We want a trim ring round a turning camera that hides the turntable from people looking in through the clear dome. It carries no load except its own weight and turns without end.

Heights count from the head plate. The table has three arms, 12 wide, tops at 24, with screw holes at a radius of 78: one straight behind the camera, the others 120° round. Screws come from below. The camera's cover is a ball of 46 radius, centred at 75. The dome is 90 in inside radius, centred at 35 and straight below that. Tilted down, the lens looks forward from height 80, 35 ahead of the axis, and the body's crown limits its view to 28° down, over an edge of 99 radius at height 46. The ring mustn't cut into that view. Indoors, 120 a year.

Nothing loads this ring, so looks, clearance and easy printing decide its shape. It starts at 86 radius, 4 inside the dome, and slopes inward in two steps to 47.5 at a height of 83, which leaves about 2 to the camera's cover.

Both slopes are steeper than 45°, so the ring prints upright in PETG without supports. The wall is about 2.5 thick. Paint covers the layer lines.

In front there is a notch, about 31 wide at the ring's inner edge near the camera and 61 where its floor meets the outside, so the view widens with distance. Its floor lies at 42. The lowest line of sight passes the ring at about 56, so 14 remain free.

Three lugs inside, 9 high, stand on the arms. Each has a 2.3 hole for a self-tapping screw from below, so no screw head shows.

CAD program (CadQuery, mm):

```python
"""Collar."""

import math
import cadquery as cq


def around(radius, count, first=0):
    return [(radius * math.cos(math.radians(first + 360 * k / count)), radius * math.sin(math.radians(first + 360 * k / count))) for k in range(count)]


HEAD_Z = 1472
COLLAR_SCREWS = around(78, 3, 90)
TILT_Z = 1547
TILT_H = TILT_Z - HEAD_Z
PAN_MOTOR = (60, 20)
TABLE_Z = PAN_MOTOR[1]
TABLE_T = 4
TABLE_TOP = TABLE_Z + TABLE_T
COLLAR = [(86, TABLE_TOP), (86, 33), (66, 66), (50, 83), (47.5, 83), (47.5, 81.5), (63.8, 64.5), (83.5, 32.3), (83.5, TABLE_TOP)]
COLLAR_NOTCH = (26, 72, 42)    # the cut's width 40 and 86 ahead of the axis, and its floor

near, far, floor = COLLAR_NOTCH
collar = cq.Workplane("XZ").polyline(COLLAR).close().revolve(360, (0, 0, 0), (0, 1, 0))
lugs = (
    cq.Workplane("XY", origin=(0, 0, TABLE_TOP))
    .polarArray(79, 90, 360, len(COLLAR_SCREWS))
    .rect(11, 9)
    .extrude(9)
)
screw_holes = (
    cq.Workplane("XY", origin=(0, 0, TABLE_TOP))
    .pushPoints(COLLAR_SCREWS)
    .circle(1.15)
    .extrude(9)
)
notch = (
    cq.Workplane("XY", origin=(0, 0, floor))
    .polyline([(near / 2, -40), (-near / 2, -40), (-far / 2, -86), (far / 2, -86)])
    .close()
    .extrude(TILT_H)
)

result = collar.union(lugs.cut(screw_holes)).cut(notch)
```
